Torque reaches a crane's rope drum through this piece. It slides on a gearmotor shaft of 90 diameter with a 25 × 14 × 125 round-ended key sunk 9 deep, up to a shoulder. From there the shaft runs on for 138, and an M20 bolt with a 120 washer goes into its end. Around the piece, two 12 mm steel discs are welded on, starting 20 and 118 from the shoulder; they carry the drum barrel, 420 inside. Each drum normally takes 1,730 N m, but if the other rope goes slack it takes 3,450, and 5,180 at the drive's peak. 120 are needed yearly.

Because the discs are welded on, the hub is S355 and not a harder carbon steel that would need preheating. It is turned from bar, 160 outside with a 90 bore, and the keyway is cut right through so that the tool can run out.

It is 140 long, 2 more than the shaft beyond its shoulder. The end washer therefore presses on the hub and not on the shaft, and clamps it against the shoulder.

The key settles the length. In the worst case it pushes with 5,180 / 0.045 = 115 kN on 100 × 5 mm of straight flank, or 230 MPa, under the 285 MPa at which S355 bar this thick yields. Normal running gives a third of that. Above the keyway 29.7 mm of wall remains, so the welds sit on solid metal.

The part in CadQuery (millimetres):

```python
"""Drum hub."""

import cadquery as cq

LEAD_IN = 1
HUB_D = 160
HUB_LENGTH = 140
DRUM_SHAFT = 90
DRUM_KEY = (25, 14, 125, 9)


def keyway_top(key, shaft):
    return shaft / 2 + key[1] - key[3] + 0.3


def hub_keyway(key, shaft, length):
    return cq.Workplane("XY").box(
        keyway_top(key, shaft), key[0], length, centered=(False, True, False)
    )


piece = (
    cq.Workplane("XY")
    .circle(HUB_D / 2)
    .circle(DRUM_SHAFT / 2)
    .extrude(HUB_LENGTH)
    .edges("%CIRCLE")
    .chamfer(LEAD_IN)
    .cut(hub_keyway(DRUM_KEY, DRUM_SHAFT, HUB_LENGTH))
)

result = piece
```
